Back shell of a toy dog's head. It joins the ABS face, the two ears, the collar and the neck. Datum: the middle of the face's flat seam, y up the seam, z forward.

- Face: locating holes of 1.6 mm at x ±18.8, y 13. For the ears' fastening, four holes of 2.2 mm, 6.5 mm deep, at x ±8.4, y 28.4 and x ±15.4, y 22.5.
- Neck ball: centre at z -20.5. Its stem rises forward at 45°. Along the stem from that centre, the ABS neck ends in a shoulder at 8.6 mm, with a socket reaching down to 4 mm.
- Collar: a 3.2 mm ring on that shoulder, which must not turn
- Eye link: a 1.5 mm strip, 1.2 to 2.7 mm off the middle, which passes from neck to face
- Soft ears: roots at x ±15, y 29.1, splayed 40°. Each has a flange 4.4 mm thick with a 1.2 mm lip and two 2.2 mm holes running along z, in line with those in the face.

Head and ears must each stand a 67 N pull. Volume: 200,000 a year.

One feature does most of the joining: a spigot along the neck's stem. It is 8.8 mm wide, passes through the collar, keys it, and is cemented into the neck. Some 3.4 mm of its length sits in the socket, with about 75 mm² of joint, so a 67 N pull gives about 0.9 MPa. Inside, a way 6.2 mm wide lets the eye link through.

The stem stands at 45° to the direction in which the shell leaves its mould. The spigot is therefore a hood, open below, with its lower edges cut along the draw.

The shell is ABS, injection moulded with 1.2 mm walls, and cements well to face and neck. Two 1.4 mm pegs locate it on the face.

Cement would not be a safe hold for soft ears. Ledges in the shell lie over each flange's lip, and two 2 mm pins pass through the flange into the face. The ears are slipped onto these pins before the head is closed.

The part in build123d (millimetres):

```python
"""Rear head."""

import math
from build123d import *

HEAD_WALL = 1.2
DRAFT, SKIN_DRAFT = 0.7, 2.5
MAGNET_COVER = 1
SLIP = 0.2
DOWEL_D, DOWEL_L, DOWEL_BOSS = 1.4, 1.8, 3.6  # moulded locating pins
SEAM_TILT, SEAM_AT, STEM_RISE = 25, 20.5, 20
SPIGOT, SPIGOT_BORE = (8.8, 6.6, 2.5), (6.2, 5.4, 0.4)  # width, roof over the stem's axis, corner
SPIGOT_END = 5.2
HEAD_SEAT = 12
NAPE_FLOOR = 14
HEAD_DOWELS = ((-18.8, 13), (18.8, 13))
MOUTH_MAGNET, MOUTH_MAGNET_AT, POCKET_TOP = (8, 5), Vector(0, 1.4, 16.8), 10
EAR_AT, EAR_SPLAY = (15, 29.1), 40
EAR_RIM = 1.3
EAR_FLANGE = (1.2, 4.4)  # its lip all round, and its thickness
EAR_PIN_D, EAR_PINS = 2, ((-4.6, -4.8), (4.6, -4.8))  # they run from the rear head through the flange into the face


def toward(angle, length=1.0):
    return Vector(length * math.cos(math.radians(angle)), length * math.sin(math.radians(angle)))


STEM_END = Plane((0, 0, 0), (0, 0, 1), toward(180 - STEM_RISE))
SEAM = Plane(toward(180 + SEAM_TILT, SEAM_AT), (0, 0, 1), toward(180 + SEAM_TILT))
SPIGOT_FLOOR = Plane(STEM_END.from_local_coords((0, -SPIGOT[1], HEAD_SEAT)), z_dir=toward(90 + SEAM_TILT + SKIN_DRAFT))  # it draws with the head's shell
TO_HEAD = SEAM.location.inverse()


def mass(at, size, full=2.0, blend=3.0, turn=0.0, lean=0.0, up=1):
    """A rounded mass of these half sizes (full: 2 an ellipsoid, 6 nearly a box). Below its middle it runs straight to the parting, so it draws along z."""
    (x0, y0, z0), (a, b, c), (co, si, _) = at, size, toward(turn)

    def gap(x, y, z):
        p, q = abs((x - x0) * co + (y - y0) * si) / a, abs((y - y0) * co - (x - x0) * si) / b
        r = max(up * (z - z0), 0) / max(c - lean * (y - y0), 1)
        k = (p ** full + q ** full + r ** full) ** (1 / full) + 1e-9
        return (k - 1) / (math.hypot((p / k) ** (full - 1) / a, (q / k) ** (full - 1) / b, (r / k) ** (full - 1) / c) + 1e-9)
    return gap, blend, up


def lock(root, tip, blend=1.0):
    """A tapered lock of fur between two balls (x, y, z, radius), drawn down to the parting like a mass."""
    (x0, y0, z0, r0), (dx, dy, dz, dr) = root, [t - r for r, t in zip(root, tip)]

    def gap(x, y, z):
        x, y, z = x - x0, y - y0, z - z0
        steps = ((x * dx + y * dy + z * dz) / (dx * dx + dy * dy + dz * dz), (x * dx + y * dy) / (dx * dx + dy * dy))
        return min(math.hypot(x - t * dx, y - t * dy, max(z - t * dz, 0)) - r0 - t * dr for t in (min(max(s, 0), 1) for s in steps))
    return gap, blend, 1


def relief(strokes, x, y):
    """The height of fur strokes and creases (x0, y0, x1, y1, half width, height); each is fullest a little past its middle."""
    high = 0
    for x0, y0, x1, y1, width, height in strokes:
        dx, dy = x1 - x0, y1 - y0
        t = ((x - x0) * dx + (y - y0) * dy) / (dx * dx + dy * dy)
        if 0 < t < 1:
            off = math.hypot(x - x0 - t * dx, y - y0 - t * dy) / width
            high += height * math.sin(math.pi * t ** 1.4) * max(1 - off * off, 0) ** 2
    return high


def sections(masses, spine, count, wall=0.0, fur=(), rise=(0, 0), side=1):
    """Sections over the blended masses, fanned out along a spine (start, bend, end) that lies inside them. They run a little past the parting."""
    def outside(x, y, z):
        d = 99
        for gap, blend, up in masses:
            g = gap(x, y, z)
            d = up * (min(up * d, up * g) - max(blend - abs(d - g), 0) ** 2 / (4 * blend))
        return d + wall + side * z * math.radians(SKIN_DRAFT)

    def point(u, v):
        fan = complex(u * math.sqrt(1 - 0.42 * v * v), v * math.sqrt(1 - 0.42 * u * u))
        t, tilt = (1 + fan.real) / 2, math.radians(102) * abs(fan)
        foot = a * (1 - t) ** 2 + 2 * b * t * (1 - t) + c * t * t + 1j * rise[0] * math.cos(tilt)
        way = fan / abs(fan) * (c - a) / abs(c - a) * math.sin(tilt)
        spot = lambda s: (foot.real + s * way.real, foot.imag + s * way.imag, side * (rise[1] + s) * math.cos(tilt))
        far, high = 0, outside(*spot(0))
        while high < 0:
            near, low, far = far, high, far + max(-high, 1)
            high = outside(*spot(far))
        for _ in range(9):
            s = near - low * (far - near) / (high - low)
            if abs(d := outside(*spot(s))) < 0.003:
                break
            near, low, far, high = (s, d, far, high) if d < 0 else (near, low, s, d)
        return spot(s)

    (a, b, c), (n, m) = (complex(*p) for p in spine), count
    rows = [[point(2 * i / (n - 1) - 1, 2 * j / (m - 1) - 1) for j in range(m)] for i in range(n)]
    for ease in (0.25, 0.25, -0.25, -0.25):
        rows = [[r[0], *([q + ease * (p - 2 * q + s) for p, q, s in zip(*three)] for three in zip(r, r[1:], r[2:])), r[-1]] for r in zip(*rows)]
    return [[(x, y, z + relief(fur, x, y)) for x, y, z in row] for row in rows]


def body(masses, spine, count, side=1, **more):
    """The solid under a loft through those sections, standing on z = 0. With wall: the room inside it."""
    skin = Shell.make_loft([Wire([Edge.make_spline(row, parameters=list(range(len(row))))]) for row in sections(masses, spine, count, side=side, **more)])
    block = Solid.make_box(200, 200, 60, Plane((-100, -100, 30 * side - 30)))
    return min(block.split(skin.face(), Keep.ALL).solids(), key=lambda s: len(s.faces()))


def post(at, d, start, end, draft=DRAFT):
    """A round boss or core pin along z: d across at start, growing with the draft toward end."""
    x, y = tuple(at)[:2]
    return Solid.make_cone(d / 2, d / 2 + abs(end - start) * math.tan(math.radians(draft)), abs(end - start), Plane((x, y, start), x_dir=toward(50), z_dir=(0, 0, end - start)))


def rib(at, turn, size, start, end, draft=DRAFT):
    """A straight rib or core blade along z: size at start, growing with the draft toward end."""
    grow = 2 * abs(end - start) * math.tan(math.radians(draft))
    ends = [Wire.make_rect(size[0] + more, size[1] + more, Plane((*tuple(at)[:2], z), toward(turn), (0, 0, 1))) for z, more in ((start, 0), (end, grow))]
    return Solid.make_loft(ends, ruled=True)


SKULL = [mass((0, 17.5, 0), (21.6, 17, 18.8), 2.17, lean=0.35), mass((0, 10, 0), (21, 9.8, 20.3), 3),  # skull, cheeks
         mass((0, 5, 17.5), (15, 10.5, 10.6), 2.6), mass((0, 14.3, 14), (5.2, 5, 12.6), 3.3)]  # moustache, bridge
FORELOCK = [*(lock((s * 4.6, 32.8, 1, 3.3), (s * 4.9, 32.2, 6.2, 1.4), 0.4) for s in (-1, 1)), lock((0, 35.4, 0, 3.2), (0, 33.6, 6, 3.1), 0.4), lock((0, 33.6, 6, 3.1), (0, 31, 10.4, 1.7), 0.4)]
NAPE = [mass((0, 14, 13), (25.3, 27.5, 30), blend=2, up=-1)]  # a bowl that rounds the head off from behind
HEAD_SPINE = ((-5, 16), (0, 16), (5, 16))
BEARD = [(0, 1.5), (1.8, 2.5), (6.6, 5.6), (9.8, 5), (12.2, 5.4), (14.4, 6.2), (17, 7), (19, 6.8), (20.5, 6), (24, 5.6)]  # the notches of its lower edge
THROAT = [BEARD[0], (4.2, 2), *BEARD[2:]]  # the same behind the seam
HEAD_FLOOR = [(x, y + HEAD_WALL) for x, y in (BEARD[0], *BEARD[2:])]
THROAT_FLOOR = [(0, 3.1), (3, 3.3), (5.8, 7.2), *HEAD_FLOOR[2:]]
CROWN = [lock((0, 34.2, 0, 3.6), (0, 32.6, 5, 3), 2)]  # the forelock is cored to this
EAR = [(-3, -6.1, 6.1, 5.4, 0), (-1.3, -6.1, 6.1, 5.4, 0), (0.6, -6.5, 6.8, 5.9, 0.5), (2.5, -7.4, 6.9, 6.7, 2), (5, -8, 6.4, 7.1, 3.2), (7.5, -8.2, 5, 6.9, 3),
       (10, -8, 3, 6.2, 1.7), (12, -7.7, 0.8, 5.1, 0.2), (13.7, -7.2, -1.8, 3.8, 0), (14.7, -6.5, -3.6, 2.4, 0), (15, -5.7, -4.7, 1.1, 0)]


def hood(size, start, end, more=0.0):
    """The head's spigot, or its bore, along the neck's stem: it keys collar and neck."""
    wide, high, corner = size
    with BuildPart() as taper:
        with BuildSketch(STEM_END.offset(start)):
            with Locations((0, high - 10)):
                RectangleRounded(wide + 2 * more, 20 + 2 * more, corner)
        extrude(amount=end - start, taper=1)
        split(bisect_by=SPIGOT_FLOOR.offset(-more))
    return taper.solid()


def underside(points, side, sag=0.0):
    """All that lies below a line across the head, drawn out from the seam with draft."""
    line = [(-x, y) for x, y in points[:0:-1]] + points
    with BuildSketch() as below:
        with BuildLine():
            for a, b in zip(line, line[1:]):
                SagittaArc(a, b, -sag * math.dist(a, b)) if sag else Line(a, b)
            Polyline(line[-1], (line[-1][0], -20), (line[0][0], -20), line[0])
        make_face()
    way = Vector(0, math.radians(SKIN_DRAFT) * 0.6, side)
    return Solid.extrude(below.face().translate(-way), way * 36)


def ear_place(side):
    return Pos(side * EAR_AT[0], EAR_AT[1]) * Rot(0, 0, -side * EAR_SPLAY)


def ear_seats(way):
    """The ledge over each ear's flange and the bosses of its pins, drawn from the seam to the wall."""
    ledge = rib((0, EAR[0][0] + 2.2), 0, (2 * (EAR[0][2] + EAR_FLANGE[0]) + 1, 3.9), -way, way * 16)
    return [shape.moved(ear_place(s)) for s in (-1, 1) for shape in (ledge, *(post(at, EAR_PIN_D + 2.2, -way, way * 16) for at in EAR_PINS))]


def trough(half, low, high, corner=0.0):
    """A block along the floor of the face's chin, with a round front end."""
    z = MOUTH_MAGNET_AT.Z
    with BuildPart() as block:
        with BuildSketch(Plane.XZ):
            with BuildLine():
                nose = CenterArc((0, 0), half, 1, 178)
                Polyline(nose @ 1, (-half - 0.35, -z - 1), (half + 0.35, -z - 1), nose @ 0)
            make_face()
        extrude(amount=low - high)
        if corner:
            fillet(block.edges().group_by(Axis.Y)[0].group_by(Axis.Z)[1:], corner)
    return block.solid().rotate(Axis.X, -1).translate((0, low, z))


def chin():
    """The face's chin. Mirrored, it carries the chin's outline on behind the seam."""
    return trough(MOUTH_MAGNET[0] / 2 + SLIP / 2 + HEAD_WALL, MOUTH_MAGNET_AT.Y - MAGNET_COVER - 0.1, POCKET_TOP - 3, 1.3)


def ear_root(more, front, top, down, spread):
    """The outline of the ear's root, grown by more, and drawn from top down."""
    _, inner, outer, thick, _ = EAR[0]
    with BuildSketch(Plane.XZ.offset(-top)) as root:
        with BuildLine():
            back = EllipticalCenterArc((0, -EAR_RIM - 0.05), outer + more, thick - EAR_RIM + more, 180, arc_size=180)
            Polyline(back @ 0, (inner - more - spread * front, front), (outer + more + spread * front, front), back @ 1)
        make_face()
    return Solid.extrude(root.sketch.face(), (0, -down, 0))


def ear_flange(more=0.0):
    """The flange round the ear's root that the head's shells trap."""
    lip, thick = EAR_FLANGE
    return ear_root(lip + more, lip + more, EAR[0][0] + 0.1 + more, thick + 2 * more, -0.03)


def ear_notch(more=0.1):
    return ear_root(more, 2, 3, 8, 0.03)


seat = Plane(TO_HEAD * STEM_END.location).offset(HEAD_SEAT)
with BuildPart() as throat:
    add(underside(THROAT, -1, 0.16))
    add(chin().mirror(Plane.XY), mode=Mode.SUBTRACT)
with BuildPart() as room:
    add(body(SKULL + CROWN + NAPE, HEAD_SPINE, (40, 36), wall=HEAD_WALL, side=-1))
    split(bisect_by=seat.offset(NAPE_FLOOR - HEAD_SEAT))
    add([underside(THROAT_FLOOR, -1, 0.13), *(post(at, DOWEL_BOSS, 1, -15) for at in HEAD_DOWELS), *ear_seats(-1)], mode=Mode.SUBTRACT)
with BuildPart() as shell:
    add(body(SKULL + FORELOCK + NAPE, HEAD_SPINE, (64, 56), side=-1))
    add(throat.part, mode=Mode.SUBTRACT)
    split(bisect_by=seat)
    add(room.part, mode=Mode.SUBTRACT)
    add(hood(SPIGOT, HEAD_SEAT + 1, SPIGOT_END).moved(TO_HEAD))
    add(hood(SPIGOT_BORE, NAPE_FLOOR + 0.3, SPIGOT_END - 1).moved(TO_HEAD), mode=Mode.SUBTRACT)
    for tool in (ear_notch(), ear_flange(0.1)):
        add([tool.moved(ear_place(s)) for s in (-1, 1)], mode=Mode.SUBTRACT)
    add([post(at, DOWEL_D, DOWEL_L, -0.5) for at in HEAD_DOWELS])
    add([post(at, EAR_PIN_D, EAR_FLANGE[0] + DOWEL_L + 0.4, -6.4, 0.55).moved(ear_place(s)) for s in (-1, 1) for at in EAR_PINS])

result = shell.part
```
